Small cloth pockets hang on a chair's side panel, two to a chair. Each has a front made of one strip, 72 mm wide, that comes down the face, turns under and meets the panel. This piece closes the pocket's forward end: 100,000 a year.

Seen from the end, the pocket is 96 mm high and 47 mm deep from panel to outer face, with a 20 mm radius at the lower outer corner. The top is open; a separate flap covers it. All cloth is 1 mm thick and folds at about 1.5 mm radius. Where the strip meets the panel at the bottom, it has its own 10 mm allowance turned inward. Keys and sun cream go in, and the seams have to be sewn by machine.

The end has to sit inside the strip, so its outline is the pocket's profile drawn in by the cloth and a fold: 2.5 mm from the middle of the strip's thickness and 2 mm from the panel. That gives a flat face 93.5 mm high and 42 deep between its folds, in the same coated polyester as the rest.

Allowances 8 mm wide are turned in along the panel, the bottom and the face, enough for a row of machine stitching. An allowance can't fold along a curve without puckering, so the round corner becomes two straight facets of about 13 mm, each with its own allowance. Except along the panel, they are clipped 1 mm short at their ends, so that neighbours don't overlap.

Along the panel the allowance stops 11 mm from each end, which clears the strip's own 10 mm allowance at the bottom. The top edge has none, as the pocket is open there.

The model, in CadQuery:

```python
"""Pocket fore gusset."""

from math import atan2, cos, degrees, hypot, radians, sin, sqrt
import cadquery as cq

CLOTH = 1  # coated 600D; one thickness for all cloth
FOLD_R = 1.5
LAP = 10
ALLOWANCE, CLIP = 8, 1  # of a gusset, turned in and clipped at its corners
POCKET_H = 96
POCKET_D = 47
POCKET_R = 20

INSET, BACK_EDGE = CLOTH + FOLD_R, CLOTH / 2 + FOLD_R  # of an allowance's fold, from the wall and from the panel that it is sewn to


def allowance(a, b, clear=CLIP):
    """Turned up from the edge a to b of an outline that runs anticlockwise."""
    (x0, y0), (x1, y1) = a, b
    width = hypot(x1 - x0, y1 - y0) - 2 * clear
    heading = degrees(atan2(x0 - x1, y1 - y0))
    outer, inner = FOLD_R + CLOTH / 2, FOLD_R - CLOTH / 2
    top = FOLD_R + ALLOWANCE
    return (
        cq.Workplane("XZ")
        .moveTo(0, -CLOTH / 2)
        .threePointArc((outer * sqrt(0.5), FOLD_R - outer * sqrt(0.5)), (outer, FOLD_R))
        .lineTo(outer, top)
        .lineTo(inner, top)
        .lineTo(inner, FOLD_R)
        .threePointArc((inner * sqrt(0.5), FOLD_R - inner * sqrt(0.5)), (0, CLOTH / 2))
        .close()
        .extrude(width / 2, both=True)
        .rotate((0, 0, 0), (0, 0, 1), heading)
        .translate(((x0 + x1) / 2, (y0 + y1) / 2, 0))
    )


def facets(centre, radius, angle, count):
    return [
        (
            centre[0] + (radius - INSET) * cos(radians(angle * k / count)),
            centre[1] + (radius - INSET) * sin(radians(angle * k / count)),
        )
        for k in range(count + 1)
    ]


def gusset(height, depth, radius, count):
    """x down a pouch, y out from the panel; a pocket is open at the top."""
    face = depth - CLOTH / 2
    return [
        (0, BACK_EDGE),
        (height - INSET, BACK_EDGE),
        *facets((height - radius, face - radius), radius, 90, count),
        (0, face - INSET),
    ]


POCKET_GUSSET = gusset(POCKET_H, POCKET_D, POCKET_R, 2)


def make_pocket_gusset():
    """A pouch's end, with an allowance on each edge but the open top; the first, on the panel, clears the pouch's own."""
    corners = POCKET_GUSSET
    part = cq.Workplane("XY").polyline(corners).close().extrude(CLOTH / 2, both=True)
    part = part.union(allowance(*corners[:2], LAP + CLIP))
    for a, b in zip(corners[1:], corners[2:]):
        part = part.union(allowance(a, b))
    return part


result = make_pocket_gusset().mirror("XY")
```
